A two-wheeled desk robot rests its nose on this roller, whose axis is fixed across the robot, 6.5 mm above the desk. When the robot turns on the spot the roller has to skid sideways. It carries up to 2.4 N and must roll with no more than about 6 g of drag, since the driven wheels have little grip. It runs in two nylon arms with open snap seats of 1.85 mm; the arms lie between 12.9 and 14.7 mm either side of the roller's middle. Above the axis there is 7.9 mm of room over the middle 9 mm, and 6.4 mm elsewhere. Two screw bosses, 4.6 mm across, stand 8 mm behind the axis and 7 mm either side, and end 1.9 mm above it. The robot is built 10,000 times a year.

Drag depends on how thin the axle is. With necks of 1.6 mm and a friction of 0.2 it is 0.2 × 2.4 × 0.8 / 6.5 = 0.06 N, or 6 g; a 3 mm axle would nearly double that. The necks still bend to only about 3 N/mm².

The roller is 13 mm across at a crown of 4 mm radius, so a narrow band touches the desk and can skid. From there it tapers at 22° to shoulders 4.2 mm across. A plain cylinder of this size would hit the screw bosses, which come within 6.1 mm of the axis.

Acetal slides easily on desk and nylon. At this thickness a solid moulding would sink, so the roller is turned from rod in one chucking. The shoulders leave 0.25 mm to each arm, and 3 mm knobs close the ends.

The part in CadQuery (millimetres):

```python
"""Nose roller."""

from math import cos, radians, sin
import cadquery as cq

ROLLER_R = 6.5
ROLLER_END_D = 3
ROLLER_HALF = 16
ROLLER_CONE = 22
ROLLER_AXLE_D = 1.6  # necked, so that it rolls lightly under load
ROLLER_CROWN, ROLLER_SHOULDER_R, ROLLER_CONE_END, ROLLER_PLAY = 4, 2.1, 11.7, 0.25
NOSE_HALF = 14.7
NOSE_ARM_T = 1.8


def roller_corners():
    """Half the roller's section, (radius, z), from one end to where the crown's arc begins."""
    knob, shoulder = NOSE_HALF + ROLLER_PLAY, NOSE_HALF - NOSE_ARM_T - ROLLER_PLAY
    return [(ROLLER_END_D / 2 - 0.3, ROLLER_HALF), (ROLLER_END_D / 2, ROLLER_HALF - 0.3), (ROLLER_END_D / 2, knob), (ROLLER_AXLE_D / 2, knob),
            (ROLLER_AXLE_D / 2, shoulder), (ROLLER_SHOULDER_R, shoulder), (ROLLER_SHOULDER_R, ROLLER_CONE_END),
            (ROLLER_R - ROLLER_CROWN * (1 - cos(radians(ROLLER_CONE))), ROLLER_CROWN * sin(radians(ROLLER_CONE)))]


half = roller_corners()
other_half = [(r, -z) for r, z in reversed(half)]

result = (
    cq.Workplane("XZ")
    .polyline([(0, ROLLER_HALF), *half])
    .threePointArc((ROLLER_R, 0), other_half[0])
    .polyline([*other_half, (0, -ROLLER_HALF)])
    .close()
    .revolve(360, (0, 0), (0, 1))
)
```
